A rider's shoulder hoop turns with a steel cross shaft, 55 mm in diameter. A pair of equal levers on that shaft ties it to a locking strut. We need the lever: two a hoop, three hoops a machine, 240 a year.

Measured from the shaft's axis, the strut's pin lies at 105 mm. It is a 12 mm shoulder screw, and the strut's 23 mm thick eye sits between the two levers. They have 24 mm between them and may measure 40 mm over their outsides.

With a 100 kg rider at 2 g the strut pulls with 14 kN, so 7 kN a lever, about 57° off the lever's length. That is 620 N m a lever into the shaft. The hoop swings through 80° in use, outdoors under a roof.

The pull bends the lever most near the shaft and hardly at all at the pin, so the outline tapers: a 37.5 mm radius round the shaft, a 16 mm radius round the pin, and straight tangents between them. The 40 mm over both leaves 8 mm for each plate.

Across the lever the pull is about 5.9 kN. At 40 mm from the axis the plate is 60 mm deep and sees 5,900 × 65 / 4,780 mm³ = 80 MPa in bending and 8 MPa more from the pull along it, comfortable for S355 next to a weld.

The plate is cut by laser, with a 55.4 mm hole that slides over the shaft and lets it be welded all round. Nearly 10 mm of ring remains outside the hole. The pin hole is drilled to 12.2 mm, because it locates the strut.

CAD program (build123d, mm):

```python
"""Hoop lever."""

import math
from collections import namedtuple
from build123d import *

SUB = Mode.SUBTRACT
Holes = namedtuple("Holes", "places d depth kind", defaults=["drill"])  # mouths; kind: drill, tap, fine (tapped at the fine pitch) or ream
PITCH = {3: 0.5, 4: 0.7, 5: 0.8, 6: 1, 8: 1.25, 10: 1.5, 12: 1.75, 16: 2, 20: 2.5, 30: 2}
FINE_PITCH = {10: 1, 16: 1.5, 24: 1.5}
HOOP_SHAFT_D = 55
PLATE_T = 8
LEVER_L = 105
LEVER_TIP = 16
STRUT_PIN = 12


def outline(points):
    """A polygon; a third number rounds that corner."""
    with BuildSketch() as sketch:
        corners = [p[:2] for p in points]
        clockwise = sum(a[0] * b[1] - b[0] * a[1] for a, b in zip(corners, corners[1:] + corners[:1])) < 0
        Polygon(*(corners[::-1] if clockwise else corners), align=None)
        for x, y, radius in (p for p in points if len(p) > 2):
            fillet(sketch.vertices().sort_by_distance((x, y, 0))[0], radius)
    return sketch.face()


def disc(d):
    return Face(Wire.make_circle(d / 2))


def pear(a, ra, b, rb):
    """Two circles and their common tangents."""
    a, b = Vector(a), Vector(b)
    way = (b - a).normalized()
    spread = math.degrees(math.acos((ra - rb) / (b - a).length))
    left, right = way.rotate(Axis.Z, spread), way.rotate(Axis.Z, -spread)
    return Face(Wire([Edge.make_three_point_arc(a + left * ra, a - way * ra, a + right * ra), Edge.make_line(a + right * ra, b + right * rb),
                      Edge.make_three_point_arc(b + right * rb, b + way * rb, b + left * rb), Edge.make_line(b + left * rb, a + left * ra)]))


def prism(face, z0, z1):
    return Solid.extrude(Pos(0, 0, z0) * face, (0, 0, z1 - z0))


def revolved(points):
    """A solid about Z from its half section (radius, z)."""
    return Solid.revolve(Plane.XZ * outline(points), 360, Axis.Z)


def pitch_of(holes):
    return {"tap": PITCH, "fine": FINE_PITCH}.get(holes.kind, {}).get(holes.d, 0)


def tap_drill(holes):
    """Diameter and depth that are drilled for these holes."""
    return holes.d - pitch_of(holes) - 0.3 * (holes.kind == "ream"), holes.depth + 3 * pitch_of(holes)


def drilled(table):
    """The rooms of a table of holes, with their drill points."""
    rooms = []
    for holes in table:
        d, depth = tap_drill(holes)
        thread = [(d / 2, -holes.depth), (holes.d / 2, -holes.depth)][{"ream": 1, "drill": 2}.get(holes.kind, 0):]
        room = revolved([(0, -depth - 0.3 * d), (d / 2, -depth), *thread, (holes.d / 2, 0.5), (0, 0.5)])
        rooms += [place * room for place in holes.places]
    return rooms


LEVER_HOLES = [Holes([Pos(LEVER_L, 0, PLATE_T)], STRUT_PIN + 0.2, PLATE_T + 1)]


def lever_outline(length, tip):
    return pear((0, 0), HOOP_SHAFT_D / 2 + 10, (length, 0), tip).make_holes([disc(HOOP_SHAFT_D + 0.4).wire()])


with BuildPart() as part:
    add(prism(lever_outline(LEVER_L, LEVER_TIP), 0, PLATE_T))
    add(drilled(LEVER_HOLES), mode=SUB)

result = part.part
```
